A bead separator has 96 disc magnets, 6 mm across, standing on end in 12 x 8 rows at 9 mm pitch, neighbours with opposite poles up. I need the piece they stand on. It has to carry the flux from each magnet to its neighbours, so that the field above gets stronger, and it sets the level of all the magnets. Their remanence is about 1.3 T.

Taking the centre of the array as datum, the magnets' outer edges span 105 x 69 mm. The piece lies in an aluminium recess of 110.5 x 74.5 mm, 1.7 mm deep, with corners of 6.25 mm radius, and is bedded there in epoxy under a cover plate. Once the epoxy is cured, hardly any water or ethanol gets there. Keep it under 110 g. We build 800 separators a year, with one in each.

It must be magnetic, so the common austenitic stainless grades are out. Ferritic 430 carries flux and, passivated, needs no plating.

The thickness comes from the flux. What enters under a 6 mm pole leaves sideways through a rim of π x 6 x t. At t = 1.5 mm that is 28 mm², equal to the pole face, so the sheet sees no more than the magnet's own 1.3 T, below its saturation. At 1 mm it could be asked for nearly 2 T. The 1.5 mm sheet also leaves 0.2 mm of the recess free for tolerance.

I laser cut it from stock sheet to 110 x 74 mm. That leaves 2.5 mm of steel outside the outer magnets and 0.25 mm of play in the recess. The corners are 6 mm, to follow the recess. There are no holes, so every magnet has a full seat. It weighs about 94 g.

The model, in build123d:

```python
"""Backing sheet. Ferritic, so it closes the magnets' flux below; it also levels them."""

from build123d import *

BACKING_L = 110
BACKING_W = 74
BACKING_T = 1.5
BACKING_R = 6

with BuildPart() as sheet:
    with BuildSketch():
        RectangleRounded(BACKING_L, BACKING_W, BACKING_R)
    extrude(amount=BACKING_T)

result = sheet.part
```
